At the rear of a robot's crate rack, a cross bar keeps a 20 kg crate from sliding off. Two uprights hold this bar above the rack's side rails. Rail and bar are both 20 mm wide, and their facing sides are 40 mm apart; each has a 5.5 mm hole on the upright's axis, through which an M5 screw reaches 10 to 11 mm past the face. A crate pushed home carelessly may press on the bar with 200 N, shared by the pair, at 50 mm above the rail. The rack stands in humid air and is washed. Sixty uprights are needed a year.

Each upright takes 100 N at 50 mm, or 5 N m at its foot. On a 20 mm square base the screw holds that with a lever of 10 mm, so it pulls 500 N, which is light work for an M5.

That makes a short length of 20 mm aluminium slot profile enough. It matches the width of rail and bar, and it comes with a 4.2 mm core hole, the right size to tap M5. I saw it to 40 mm and tap the core 13 mm deep from both ends, which covers the screws' reach and leaves 14 mm between the threads. Nothing has to be milled or welded. Bare 6063 stands humid air and wash water well.

The part in CadQuery (millimetres):

```python
"""Rack upright."""

import cadquery as cq

UPRIGHT_LENGTH = 40

SLOT_QUARTER = [(10, -9.5), (10, -3), (8, -3), (8, -5.5), (6.8, -5.5), (4.2, -2.9), (4.2, 2.9), (6.8, 5.5), (8, 5.5), (8, 3), (10, 3), (10, 9.5)]
SLOT_SECTION = [(c * x - s * y, s * x + c * y) for c, s in ((1, 0), (0, 1), (-1, 0), (0, -1)) for x, y in SLOT_QUARTER]
SLOT_CORE = 4.2
length = UPRIGHT_LENGTH
thread = 13

result = (
    cq.Workplane("XY")
    .polyline(SLOT_SECTION)
    .close()
    .extrude(length / 2, both=True)
    .faces(">Z")
    .workplane(origin=(0, 0, 0))
    .hole(SLOT_CORE)
    .faces(">Z")
    .workplane(origin=(0, 0, 0))
    .hole(5, thread)
    .faces("<Z")
    .workplane(origin=(0, 0, 0))
    .hole(5, thread)
)
```
